This part joins a spraying drone's arm tube to its folding hinge. Take x outward along the arm and z up from its axis.

- Hinge: 10 mm pin across at x 0, z 18, held by an M5 set screw from above; fork slot 40.4 mm wide.
- Open stop: fork floor at z -18, x 38 to 56. Folded stop, arm 90 degrees up: face at x -10, z 37 to 49.
- An 8 mm detent pin crosses the fork at x 36, z 18, and must hold the arm both open and folded.
- Locking sleeve: M60 x 2, threaded from x 58 to 76 when locked; it backs off 10 mm outward. Smallest bore 56.3 mm.
- Tube: 50 mm outside, starting at x 65, with an M5 cross bolt at x 102.25.
- Two 6.5 mm leads, a 4 mm cable, an 8 mm hose and an 18 x 10 mm plug pass through.

Full thrust lifts the arm with 370 N m at the hinge. Outdoors, wet. 1,200 a year.

One piece has to be hinge, thread and tube seat, and most of it is round, so it is turned from 7075 bar. The tongue is then milled.

The tongue is 40 mm wide, 0.2 mm clear of each cheek. Its underside at z -18 lies on the floor and its top at z 28 meets the folded stop. The detent pin needs a second hole at x 0, z -18, so the tongue is deeper there, down to z -28; otherwise that hole would break out. A slot 26 mm wide gives the leads room and leaves two 7 mm webs. At the detent hole these have a modulus of about 3,250 mm³, so 370 N m gives about 114 MPa.

A 22 mm way passes the plug and the bundle. The tube is bonded 80 mm deep in a 50.1 mm bore. Outside, this seat is 56 mm, so the sleeve slides over it from the outer end and still finds a smooth surface when backed off.

The part in build123d (millimetres):

```python
"""Arm socket."""

from build123d import *

PIVOT_UP = 18
FORK_FACE = 46
NOSE_LAND = 2
PIN_D = 10
PIN_LEAD = 0.5
TUBE_D = 50
TONGUE_W, TONGUE_TOP, TONGUE_UNDER, TONGUE_BACK, TONGUE_END = 40, 28, -18, -12, 57
HEEL_END, HEEL_UNDER = 14, -28  # the tongue is deeper here, for the safety pin
TONGUE_SLOT, TONGUE_SLOT_R = (12, 53, 26), 10.5  # leaves two webs between pin and thread: from, to, width
SAFETY_HOLE = 8.15
SAFETY_R = 36  # from the hinge pin
SAFETY_AT, SAFETY_FOLDED = (SAFETY_R, PIVOT_UP), (0, PIVOT_UP - SAFETY_R)  # the tongue's two holes
LUG_D, LUG_END, WAY_D = 65, 43, 22  # the way takes the leads and the hose
LOCK_D, LOCK_PITCH, LOCK_END, LOCK_TURNS = 60, 2, 74, 5  # M60 x 2
SLEEVE_D, SEAT_FROM, SEAT_END, BOND = 56, 65, 145, 0.1
NUT_L = 40
NUT_X = FORK_FACE + NOSE_LAND
BOLT_X = NUT_X + NUT_L + LOCK_TURNS * LOCK_PITCH + 4.25  # the cross bolt's head stops the sleeve
BOLT_HOLE = 5.2
DOWN = (Align.CENTER, Align.CENTER, Align.MAX)


def half_section(points, plane=Plane.XZ):
    """The half section of a turned piece, from (x, radius) corners."""
    with BuildSketch(plane) as section:
        Polygon(*points, align=None)
    return section.sketch


def bore(d, depth):
    """A hole down from each current location."""
    Cylinder(d / 2, depth, align=DOWN, mode=Mode.SUBTRACT)


SOCKET_OUTSIDE = [(LUG_D / 2 - 1, TONGUE_BACK), (LUG_D / 2, TONGUE_BACK + 1), (LUG_D / 2, LUG_END), (LOCK_D / 2, LUG_END + 2.5), (LOCK_D / 2, LOCK_END - 1), (SLEEVE_D / 2, LOCK_END + 1), (SLEEVE_D / 2, SEAT_END - 1), (SLEEVE_D / 2 - 0.6, SEAT_END)]
SOCKET_INSIDE = [((TUBE_D + BOND) / 2 + 0.6, SEAT_END), ((TUBE_D + BOND) / 2, SEAT_END - 0.6), ((TUBE_D + BOND) / 2, SEAT_FROM), (WAY_D / 2 + 1, SEAT_FROM), (WAY_D / 2, SEAT_FROM - 1), (WAY_D / 2, TONGUE_BACK + 1), (WAY_D / 2 + 1, TONGUE_BACK)]


def tongue_slot():
    start, end, width = TONGUE_SLOT
    with BuildSketch() as slot:
        with Locations(((start + end) / 2, 0)):
            RectangleRounded(end - start, width, TONGUE_SLOT_R)
    return slot.sketch


with BuildPart() as socket:
    revolve(half_section([(x, r) for r, x in SOCKET_OUTSIDE + SOCKET_INSIDE]), Axis.X)
    with BuildSketch(Plane.YZ.offset(TONGUE_BACK)):  # four flats make the tongue
        Circle(LUG_D)
        with Locations((0, (TONGUE_TOP + HEEL_UNDER) / 2)):
            Rectangle(TONGUE_W, TONGUE_TOP - HEEL_UNDER, mode=Mode.SUBTRACT)
    extrude(amount=TONGUE_END - TONGUE_BACK, mode=Mode.SUBTRACT)
    with Locations((HEEL_END, 0, TONGUE_UNDER)):  # the flat that lies on the fork's floor
        Box(TONGUE_END - HEEL_END, LUG_D, LUG_D, align=(Align.MIN, Align.CENTER, Align.MAX), mode=Mode.SUBTRACT)
    extrude(tongue_slot(), LUG_D, both=True, mode=Mode.SUBTRACT)
    with Locations([Pos(x, LUG_D / 2, z) * Rot(-90, 0, 0) for x, z in (SAFETY_AT, SAFETY_FOLDED)]):
        bore(SAFETY_HOLE, LUG_D)
    with Locations(Pos(0, LUG_D / 2, PIVOT_UP) * Rot(-90, 0, 0)):
        bore(PIN_D, LUG_D)
    chamfer([e for e in socket.edges().filter_by(GeomType.CIRCLE) if abs(e.radius - PIN_D / 2) < 0.01], PIN_LEAD)
    with Locations(Pos(BOLT_X, LUG_D / 2, 0) * Rot(-90, 0, 0)):
        bore(BOLT_HOLE, LUG_D)
    with Locations((0, 0, TONGUE_TOP)):
        bore(5, TONGUE_TOP - PIVOT_UP)

result = socket.part
```
